- Connects a 150 mm core bit to the drill's spindle. Depths are from the face where the two meet.
- Spindle: 31.95 mm pilot down to 5.5 mm, then a 1 1/4-7 UNC thread from 14 to 46 mm deep. A flat steel ring bears on the hub's face.
- Bit: the hub joins a steel lid, 8 mm thick with a 40 mm hole, for good. Below it is a thin tube 150 mm in diameter and about 460 mm long, which must run true.
- Water flows from the spindle's 10 mm bore into the bit.
- Users loosen the bit with the 41 mm spanner that fits the spindle.
- Loads: 145 N m when the bit jams, 2 kN of thrust.
- Wet concrete slurry. 1,200 a year.

A permanent joint to a steel lid means welding, so the hub is mild steel S235. A 39.95 mm spigot, 8 mm long, centres it in the lid's hole, and the 45 mm body sits on the lid. A weld with a 3 mm throat round that body would see about 15 MPa at 145 N m.

Any tilt at the hub grows along 460 mm of tube. The joint is therefore located by its face and a 32 mm pilot bore, 6 mm deep, both finished after welding, true to the barrel.

The thread runs from 6 to 48 mm deep, past the spindle's end at 46 mm. A 33 mm relief, 7 mm long, lets the threading tool run out. Below it a 20 mm hole passes the water.

Two flats take the 41 mm spanner. They are 30 mm high and leave 4.6 mm of wall over the thread. The finished bit is painted against rust.

The part in CadQuery (millimetres):

```python
"""Bit hub."""

import cadquery as cq

SIDES = (-1, 1)

NOSE_THREAD = 31.75, 3.629  # 1 1/4-7 UNC
PILOT_D = 32
PILOT_L = 6
LID_T = 8
BIT_HUB_L = 57
BIT_HUB_D = 45
BIT_HUB_AF = 41
LID_HOLE = 40
BIT_THREAD = -48, -PILOT_L
# Corners (diameter, z): up the outside, then down the bore
BIT_HUB = [
    (LID_HOLE - 0.05, -BIT_HUB_L - LID_T),
    (LID_HOLE - 0.05, -BIT_HUB_L),
    (BIT_HUB_D, -BIT_HUB_L),
    (BIT_HUB_D, -1),
    (BIT_HUB_D - 2, 0),
    (PILOT_D, 0),
    (PILOT_D, BIT_THREAD[1]),
    (NOSE_THREAD[0], BIT_THREAD[1]),
    (NOSE_THREAD[0], BIT_THREAD[0]),
    (33, BIT_THREAD[0]),
    (33, BIT_THREAD[0] - 7),
    (20, BIT_THREAD[0] - 7),
    (20, -BIT_HUB_L - LID_T),
]
BIT_FLATS = (-44, -14)

hub = (
    cq.Workplane("XZ")
    .polyline([(d / 2, z) for d, z in BIT_HUB])
    .close()
    .revolve(360, (0, 0, 0), (0, 1, 0))
)

flats = (
    cq.Workplane("XY", origin=(0, 0, BIT_FLATS[0]))
    .pushPoints([(0, s * (BIT_HUB_AF / 2 + 30) / 2) for s in SIDES])
    .rect(40, 30 - BIT_HUB_AF / 2)
    .extrude(BIT_FLATS[1] - BIT_FLATS[0])
)

result = hub.cut(flats)
```
